- Holds the cell of a small racing quadcopter by friction. Pilots push it in by hand from the rear and shift it to trim the balance.
- Datum: floor under the bay's centre; x along the cell, z up, mm.
- Cell: 11.5 wide, 6.0 to 6.5 thick, 51 long, 6.8 g, underside at z 0.9.
- Bay: two rigid hoops with a gap between them, x ±4.4 at z 6.6, widening to ±4.75 at the floor. Above z 6.6 the side walls run through; their inner faces stand at y ±7.05 there and ±7.1 at their top, z 10.4.
- It goes in from above and must then stay put.
- Room: circuit board at z 13.2, connectors from y ±8.3 outward.
- Load: the craft stops dead from 3 m/s, so the cell brings 0.031 J along x.
- The shop moulds flexible plastics but cannot print them.
- 3,000 a year.

The grip must suit cells that differ by 0.5 mm, so the piece itself has to yield. I mould it in TPU as a closed sleeve, 8.6 mm long, to fill the gap between the hoops.

Two ribs under the roof, each 1.6 wide, stand 0.75 into the thickest cell and 0.25 into the thinnest. I expect about 11 N and 4 N of friction, to be tested. The cell then slips 0.031 J / 11 N = 2.8 mm, or 7.7 mm if thin. Ramps on the ribs and a 0.6 funnel at each end let it enter from either side.

Ears rest on the bay's walls at z 10.4, and barbs catch 0.5 under their edges at z 6.6. The bore is as wide as the cell, so a fitted cell backs the 1.1 mm side walls and the barbs cannot fold inward.

The mould parts across the middle, and each half draws its own end of the bore.

The model, in build123d:

```python
"""Battery adapter. A soft sleeve between the cage's hoops, with ears on the rails and barbs under the arches. The cell, once in, locks the barbs."""

import math
from build123d import *

DRAFT = 1
DUCT_BOTTOM = 9.4
PAD_T = 1
CAGE_HALF = 6.95
CAGE_FLOOR = 0.9
CAGE_ARCH_TOP = 6.6
PAD_TOP = DUCT_BOTTOM + PAD_T
CELL_W = 11.5
CELL_H = 6.5
CELL_CORNER = 1.2
CELL_TOP = CAGE_FLOOR + CELL_H
ADAPTER_L, ADAPTER_BARB, ADAPTER_EAR, ADAPTER_PLAY, ADAPTER_LEAD = 8.6, 0.5, 0.9, 0.1, 0.6
ADAPTER_ROOF_Z, ADAPTER_ROOF_T = 7.9, 2.3
GRIP_Y, GRIP_W, GRIP_RAMP, GRIP_PRESS = 3.7, 1.6, 2.6, 0.75  # two ribs under its roof and its walls hold the cell with 11 N, 160 times its weight


def tan(degrees):
    return math.tan(math.radians(degrees))


def cage_half(z):
    """Half the cage's inside width at a height."""
    return CAGE_HALF + (z - CAGE_FLOOR) * tan(DRAFT)


def adapter_bore():
    """The cell's way through the adapter: the cell's own width, with a funnel at both ends."""
    high = ADAPTER_ROOF_Z - CAGE_FLOOR
    with BuildPart() as bore:
        for x, flare in ((0, 0), (ADAPTER_L / 2 - 2 * ADAPTER_LEAD, 0.05), (ADAPTER_L / 2, ADAPTER_LEAD)):
            with BuildSketch(Plane.YZ.offset(x)), Locations((0, CAGE_FLOOR + high / 2)):
                RectangleRounded(CELL_W + 2 * flare, high + flare * 1.6, CELL_CORNER / 2)
        loft(ruled=True)
        mirror(about=Plane.YZ)
    return bore.part


outside, barb, catch = CAGE_HALF - ADAPTER_PLAY, cage_half(CAGE_ARCH_TOP) + ADAPTER_BARB, CAGE_ARCH_TOP - ADAPTER_PLAY
ear, roof = outside + ADAPTER_EAR, ADAPTER_ROOF_Z + ADAPTER_ROOF_T
with BuildPart() as adapter:
    with BuildSketch(Plane.YZ):
        half = [(outside - 0.5, 0), (outside, 0.5), (outside, catch - 3), (barb, catch - 0.6), (barb, catch), (outside, catch), (outside, PAD_TOP),
                (ear, PAD_TOP), (ear, PAD_TOP + ADAPTER_EAR), (CELL_W / 2, PAD_TOP + ADAPTER_EAR), (CELL_W / 2 - ADAPTER_EAR, roof)]
        Polygon(*half, *[(-y, z) for y, z in half[::-1]], align=None)
    extrude(amount=ADAPTER_L / 2, both=True, taper=DRAFT / 2)
    add(adapter_bore(), mode=Mode.SUBTRACT)
    # two ribs, ramped at both ends and drawn as far into the cell as the cell lifts them
    with BuildSketch(Plane.XZ):
        half = [(0, CELL_TOP - GRIP_PRESS), (ADAPTER_L / 2 - GRIP_RAMP, CELL_TOP - GRIP_PRESS + 0.03), (ADAPTER_L / 2, ADAPTER_ROOF_Z + ADAPTER_LEAD)]
        Polygon(*half, *[(-x, z) for x, z in half[:0:-1]], align=None)
    rib = extrude(amount=GRIP_W / 2, both=True, mode=Mode.PRIVATE)
    with GridLocations(0, 2 * GRIP_Y, 1, 2):
        add(rib)

result = adapter.part
```
